A gantry's moving bridge drags a cable chain that runs beside it, outside the runway. The chain's end is fixed to a folded arm of 4 mm steel, and we need the piece that holds this arm up on the bridge.

It stands on the upper edge of the bridge's aluminium end plate. That edge is 25 mm wide and has two M8 threads, 20 mm deep, in its middle, 30 mm apart along the travel. The arm's top must lie 98 mm above the edge, and its upright face 20 mm from the nearer thread. The arm starts flush with the plate's inner face and runs outward. The chain weighs on it with about 40 N, 390 mm out. Indoors, painted, 50 a year.

The chain's weight tips the arm sideways, with about 15 N m at the end plate. A flat upright set across the travel is stiff in that direction, so the mast is one L of 8 mm S235: an upright 90 mm wide and a foot 70 mm long, folded with a 12 mm inside radius.

The arm's upright face is welded flat against the mast, and the foot lies under the arm. The 90 mm width gives the weld a long seam along the arm. The upright ends level with the arm's top, 98 mm above the edge. Nothing is fixed to it any higher, and another 128 mm would only add 0.7 kg of idle steel.

Two 9 mm holes in the foot match the threads in the plate's edge. The edge gives the screws only 12.5 mm of lever against tipping, so together they pull about 1.2 kN, which is little for M8. The 8 mm foot spreads that without a backing plate. Laser and press brake make it without tooling, but for the hole nearer the upright: its rim is only 3.5 mm from the bend, and folding would pull it oval, so it is drilled from below after folding. The mast is painted together with the arm.

CAD program (build123d, mm):

```python
"""X chain mast."""

import math
from functools import cache
from build123d import *

Y = Vector(0, 1, 0)
Z = Vector(0, 0, 1)
CLEAR = {4: 4.5, 5: 5.5, 6: 6.6, 8: 9, 10: 11, 12: 13.5, 16: 18, 20: 22}
BEND_RADIUS = {3: 3, 4: 4, 8: 12}  # inside, by thickness
RUNWAY_Y = 2170
HEIGHT = 2060
RUNWAY = 150
RAIL_T = 20
HEEL_T = 22
RUNWAY_STRIP_T = 10
SHORT_REACH = 30
BRIDGE_Z = 2160
PLATE_T = 25
X_RAIL_BACK = RUNWAY_Y - RUNWAY / 2 - RUNWAY_STRIP_T - HEEL_T
END_OUT = X_RAIL_BACK - RAIL_T / 2 - SHORT_REACH
END_IN = END_OUT - PLATE_T
END_HIGH = 90
TRAY_T = 3
X_TRAY = Vector(670, 2390, HEIGHT)
WIDE, NARROW = (65, 50, 150, 7), (47, 38, 85, 8)  # pitch, height, width, hinges in the half turn
WIDE_RISE, NARROW_RISE = (size[0] / math.tan(math.pi / 2 / size[3]) for size in (WIDE, NARROW))
DRIVER_T = 4
MAST_T = 8
SHELF_W = 70
DRIVER_BEND, MAST_BEND = (BEND_RADIUS[t] + t for t in (DRIVER_T, MAST_T))
X_DRIVER = Vector(0, X_TRAY.Y, X_TRAY.Z + TRAY_T + WIDE_RISE)
X_MAST = (END_IN - X_TRAY.Y, END_IN + 90 - X_TRAY.Y)
X_MAST_TOP = 0  # level with the arm's top
X_MAST_FOOT = BRIDGE_Z + END_HIGH - X_DRIVER.Z
X_FOOT_AT, X_FOOT_SCREWS = X_MAST[0] + PLATE_T / 2, (20, 50)


def frame(origin, z=Z, x=None):
    """A place whose own z, and x if it matters, point as given."""
    return Location(Plane(origin=origin, z_dir=z, x_dir=x))


def fold(plane, corner, web, flange, length, t):
    """The section of a bend and its flange. web and flange are the signs of the ways, up and across, in which they leave the outer corner."""
    (u, v), outer = corner, BEND_RADIUS[t] + t
    with BuildSketch(plane) as section:
        with Locations((u + flange * outer, v + web * outer)):
            Circle(outer)
            Circle(BEND_RADIUS[t], mode=Mode.SUBTRACT)
        with Locations((u + flange * outer / 2, v + web * outer / 2)):
            Rectangle(outer, outer, mode=Mode.INTERSECT)
        with Locations((u + flange * (length + outer) / 2, v + web * t / 2)):
            Rectangle(length - outer, t)
    return section.sketch


@cache
def make_x_chain_mast():
    """Stands against the arm's upright face, with its foot under the arm.

    x runs outward from the chain's middle, y up from the arm's top (the end plate's edge is at y = -98),
    and z along the travel from the arm's upright face.
    """
    width = X_MAST[1] - X_MAST[0]
    with BuildPart() as mast:
        with Locations((X_MAST[0], X_MAST_FOOT + MAST_BEND)):
            Box(width, X_MAST_TOP - X_MAST_FOOT - MAST_BEND, MAST_T, align=Align.MIN)
        extrude(fold(Plane.ZY.offset(-X_MAST[1]), (MAST_T, X_MAST_FOOT), 1, -1, SHELF_W, MAST_T), amount=width)
        with Locations(*[frame((X_FOOT_AT, X_MAST_FOOT, -at), Y) for at in X_FOOT_SCREWS]):
            Hole(CLEAR[8] / 2, MAST_BEND)
    return mast.part


result = make_x_chain_mast()
```
